Please design the side wall of a wheeled cabinet that holds a cooler and carries a laboratory instrument. One design should serve both sides, 300 a year.

Datum: middle of the wall's lower edge, on its outer face; x along, depth inward, z up, in mm.
- The base pan's lip covers the lowest 14 outside. The wall spans x ±365.
- End panels lie against x = ±365, with M4 screws at depth 16 and z 45, 273 and 501.
- The top lies on z = 563, with M5 screws at x ±245, depth 17.
- Shelf brackets are held by M6 screws at x ±259, z 395 and 465. The screws go into channels 34 wide, welded upright behind the wall at the same x, from z 5 to 553.

The top puts 500 N on each wall, and an upper bracket screw pulls with up to 1.4 kN. Warm air, 0.02 m³/s, must leave through each wall above z 200, and no finger may get in. Dry indoor use.

The wall has to carry a top, hold screws on three edges and let air out. I make it from 2 mm DC01, cut by laser and folded. It is powder-coated only after welding, as spot welds need bare steel.

An M5 thread in 2 mm sheet has only two and a half turns, so the three edges get 30 mm flanges with holes for clinch nuts. The flanges also stiffen the panel against the 500 N. The lower edge stays flat, to be spot-welded inside the pan's lip.

Air leaves through 69 slots of 49 × 3.2 mm. Their 107 cm² keeps 0.02 m³/s below 2 m/s, and 3.2 mm keeps fingers out. The three columns stand 86 mm apart. That leaves 37 mm of plain sheet at x 259, so the 34 mm channel covers no slot.

The bracket holes are 7 mm and only pass the screws; the channels take the pull. All fixing holes are symmetrical about the middle, so the same part turned half round fits the other side. Of two further 4.5 mm holes at z 99, only the one at x 344 is a usable spare. The channel shuts the one at x 254, so that hole should be left out.

The model, in CadQuery:

```python
"""Cart side."""

import cadquery as cq

SIDES = (-1, 1)
SHEET = 2
CLEAR = {3: 3.4, 4: 4.5, 5: 5.5, 6: 6.6, 8: 9}
CLINCH_HOLE = {3: 4.2, 4: 5.4, 5: 6.4, 6: 8.7}  # every thread in folded sheet is a self-clinching nut


def corners(a, b, x=0, y=0):
    """The four points a and b to either side of x and y."""
    return [(x + i * a, y + j * b) for i in SIDES for j in SIDES]


CART_H = 700
BASE_L = 734
BASE_W = 962
BASE_Z = 131
CABINET_L, CABINET_W = BASE_L - 2 * SHEET, BASE_W - 2 * SHEET
SIDE_Z = BASE_Z + 2 * SHEET
SIDE_H, SIDE_FLANGE = CART_H - SHEET - SIDE_Z, 30
TOP_SCREWS = corners(245, 462)
VENT_L, VENT_W, VENT_PITCH, VENT_ROWS, VENT_Z, VENT_X = 49, 3.2, 6.35, 23, 358, (130, 216, 302)
SPARE_HOLES = ((254, 234), (344, 234))
PANEL_SCREWS = [(s * 463, z) for s in SIDES for z in (180, 408, 636)]
BRACKET_X = 259
BRACKET_SCREWS_Z = (530, 600)


def make_cart_side():
    a, top = CABINET_L / 2 - 2 * SHEET, SIDE_H - 2 * SHEET
    outer, inner, bend = CABINET_L / 2, CABINET_L / 2 - SHEET, 2 * SHEET

    # sheet with its two side flanges
    side = (
        cq.Workplane("XY")
        .moveTo(-outer, SIDE_FLANGE)
        .lineTo(-outer, bend)
        .tangentArcPoint((-a, 0), relative=False)
        .lineTo(a, 0)
        .tangentArcPoint((outer, bend), relative=False)
        .lineTo(outer, SIDE_FLANGE)
        .lineTo(inner, SIDE_FLANGE)
        .lineTo(inner, bend)
        .tangentArcPoint((a, SHEET), relative=False)
        .lineTo(-a, SHEET)
        .tangentArcPoint((-inner, bend), relative=False)
        .lineTo(-inner, SIDE_FLANGE)
        .close()
        .extrude(top)
    )

    # sheet with its top flange
    top_flange = (
        cq.Workplane("YZ", origin=(-a, 0, 0))
        .moveTo(SIDE_FLANGE, SIDE_H)
        .lineTo(bend, SIDE_H)
        .tangentArcPoint((0, top), relative=False)
        .lineTo(0, 0)
        .lineTo(SHEET, 0)
        .lineTo(SHEET, top)
        .tangentArcPoint((bend, SIDE_H - SHEET), relative=False)
        .lineTo(SIDE_FLANGE, SIDE_H - SHEET)
        .close()
        .extrude(2 * a)
    )
    side = side.union(top_flange)

    # screws in the flanges
    side = (
        side.copyWorkplane(cq.Workplane("YZ", origin=(CABINET_L / 2, 0, 0)))
        .pushPoints([(CABINET_W / 2 - y, z - SIDE_Z) for y, z in PANEL_SCREWS if y > 0])
        .hole(CLINCH_HOLE[4], CABINET_L)
        .copyWorkplane(cq.Workplane("XY", origin=(0, 0, SIDE_H)))
        .pushPoints([(x, CABINET_W / 2 - y) for x, y in TOP_SCREWS if y > 0])
        .hole(CLINCH_HOLE[5], SHEET)
    )

    # holes and vents in the sheet
    middle = (VENT_X[1], 0, VENT_Z - SIDE_Z + VENT_PITCH * (VENT_ROWS - 1) / 2)
    return (
        side.copyWorkplane(cq.Workplane("XZ"))
        .pushPoints([(s * BRACKET_X, z - SIDE_Z) for s in SIDES for z in BRACKET_SCREWS_Z])
        .hole(CLEAR[6] + 0.4, SHEET)
        .copyWorkplane(cq.Workplane("XZ"))
        .pushPoints([(x, z - SIDE_Z) for x, z in SPARE_HOLES])
        .hole(CLEAR[4], SHEET)
        .copyWorkplane(cq.Workplane("XZ", origin=middle))
        .rarray(VENT_X[1] - VENT_X[0], VENT_PITCH, len(VENT_X), VENT_ROWS)
        .slot2D(VENT_L, VENT_W)
        .cutBlind(-SHEET)
    )


result = make_cart_side()
```
